- Backs up a friction hinge on the inside of a drone's thin plastic canopy.
- Wall: flat, 2 mm thick, good for about 45 MPa. Inside, it is free over 70 mm of width and up to 80 mm above the canopy's rim.
- Hinge leaf outside: 40 mm wide, two M4 screws 13 mm above the rim, 12.5 mm to each side of the middle, with nuts inside.
- Two rubber stops meet the wall's outside when the canopy is fully open, 35 mm above the rim and 26 mm to each side.
- Load: 1.2 N m from the hinge's friction; about 35 N on the stops together.
- Damp air; 600 a year.

Without a plate, the hinge bends the wall along a line as wide as its leaf: 6 × 1,200 N mm / (40 × 2²) = 45 MPa, all that the plastic can stand, and many times a day. The plate has to take that over and hand it on across a wider line. At 60 mm of width the wall sees about 30 MPa at the plate's edge. With the two screws alone, that is true only while the canopy is lowered or held up, when the wall leans on the plate. While it is opened, the wall bends away from a plate that is held only near its foot, and would still see the full 45 MPa at the leaf's upper edge. So I glue the plate to the wall with toughened methacrylate adhesive, over the whole 60 × 56 mm face. The two then bend together both ways, and at the leaf the aluminium, some thirty times as stiff as the plastic, takes nearly all the load. Opening the canopy tries to peel the wall off at the plate's upper edge. With 2,200 MPa for the plastic's stiffness, that is 6 × (1,200 / 60)² / (2,200 × 2³) = 0.14 N per mm of width, and such glue holds more than 1 N per mm. Both faces are wiped with alcohol first; the hinge's screws and a clamp at the top hold the plate until the glue has set.

Its height comes from the stops. It starts 3 mm above the rim and is 56 mm high, so both stops press on wall that has metal behind it.

I use 2 mm 5052 sheet. The two 4.5 mm holes match the hinge's screws, so the same two nuts hold hinge, wall and plate, and besides the glue nothing else is needed. Being flat, it is cut by laser in one go. The corners have a 4 mm radius, so they don't dig into the plastic. It is tumbled and anodised.

CAD program (CadQuery, mm):

```python
"""Hinge backing. Spreads the hinge's torque and the stops' push over the canopy's thin wall.
Glued to the wall over its whole face with toughened methacrylate adhesive.

The origin is the middle of the face against the wall, 31 mm above the canopy's rim; x runs up the wall and z into the canopy.
"""

import math
import cadquery as cq

DECK_Z, DECK_T = 351, 2.5
SEAL_T = 4
DECK_TOP = DECK_Z + DECK_T
RIM_Z = DECK_TOP + SEAL_T
CLEAR = {3: 3.4, 4: 4.5, 5: 5.5}  # clearance holes
CANOPY_LEAN = 11
HINGE_KNUCKLE = 11
HINGE_HOLES = [(12.5, -12.5), (12.5, 12.5)]
BACKING_W, BACKING_H, BACKING_T, BACKING_UP = 60, 56, 2, 3


def sin(degrees):
    return math.sin(math.radians(degrees))


def cos(degrees):
    return math.cos(math.radians(degrees))


HINGE_Z = DECK_TOP + HINGE_KNUCKLE / 2
HINGE_UP = (HINGE_Z - RIM_Z - HINGE_KNUCKLE / 2 * sin(CANOPY_LEAN)) / cos(CANOPY_LEAN)  # the pin's distance up the wall from the rim
LEAF_SCREWS = [(HINGE_UP + x - BACKING_UP - BACKING_H / 2, y) for x, y in HINGE_HOLES]

plate = (
    cq.Workplane("XY")
    .rect(BACKING_H, BACKING_W)
    .extrude(BACKING_T)
    .edges("|Z")
    .fillet(4)
)
holes = cq.Workplane("XY").pushPoints(LEAF_SCREWS).circle(CLEAR[4] / 2).extrude(BACKING_T)

result = plate.cut(holes)
```
